Across the top front of a gym rack, between two end plates 1,087 mm apart on their inner faces, runs a member that carries six pull-up handles of 25 mm rod. From its middle, four rods point forward at 118 and 523 mm to either side, and two point down at 339 mm. All cross its centreline. A user of 1.5 kN may hang by one hand, 288 mm ahead of that centreline, and will swing. The end plates are 75 mm wide, each with an 8 mm vent hole on the member's centreline, and the handles are welded in. Five hundred of these members are made a year, for indoor use with sweat and chalk.

A hand far in front of the beam both bends and twists it, and a closed section resists both. I choose 75 x 75 x 3 square tube in S235, as wide as the end plates and sawn to 1,087 mm. With 1.5 kN at mid-span and no help from the ends, bending is about 21 MPa. The twist of 432 Nm adds some 14 MPa of shear.

The handle roots matter more. A rod welded to one wall would lever that 3 mm wall open. Each rod therefore goes through both walls, 72 mm apart, which turn the moment into a pair of forces. The front wall takes about 6.7 kN, or 89 MPa of bearing on 25 x 3 mm.

The holes are drilled at 25.25 mm, so they locate the rods for welding. The outermost lie 20.5 mm from the tube's ends and still leave about 8 mm of wall. The weldment is powder coated.

The part in FreeCAD (millimetres):

```python
"""Beam tube; x runs along its centreline from the left end, y to the rear and z up."""

import FreeCAD as App
import Part
from FreeCAD import Vector

SIDES = (-1, 1)
TUBE = 75
WALL = 3
HALF = TUBE / 2
PLATE = 8
ROD = 25
DRILLED_GAP = 0.25
POST_X = 589
SPAN = 2 * (POST_X - HALF - PLATE)
BEAM_R = 4
WIDE_X = 523
MIDDLE_X = 118
LOW_X = 339


def bar(length, size, r):
    box = Part.makeBox(length, size, size, Vector(0, -size / 2, -size / 2))
    long_edges = [e for e in box.Edges if abs(e.tangentAt(e.FirstParameter).x) > 0.9]
    return box.makeFillet(r, long_edges)


def tube(length, size, r):
    """Square tube along x."""
    return bar(length, size, r).cut(bar(length, size - 2 * WALL, r - WALL))


side_holes = [
    Part.makeCylinder(
        (ROD + DRILLED_GAP) / 2,
        2 * TUBE,
        Vector(SPAN / 2 + s * x, -TUBE, 0),
        Vector(0, 1, 0),
    )
    for s in SIDES
    for x in (WIDE_X, MIDDLE_X)
]
top_holes = [
    Part.makeCylinder(
        (ROD + DRILLED_GAP) / 2,
        2 * TUBE,
        Vector(SPAN / 2 + s * LOW_X, 0, -TUBE),
        Vector(0, 0, 1),
    )
    for s in SIDES
]

beam = tube(SPAN, TUBE, BEAM_R).cut(side_holes + top_holes)

result = beam
Part.show(result)
```
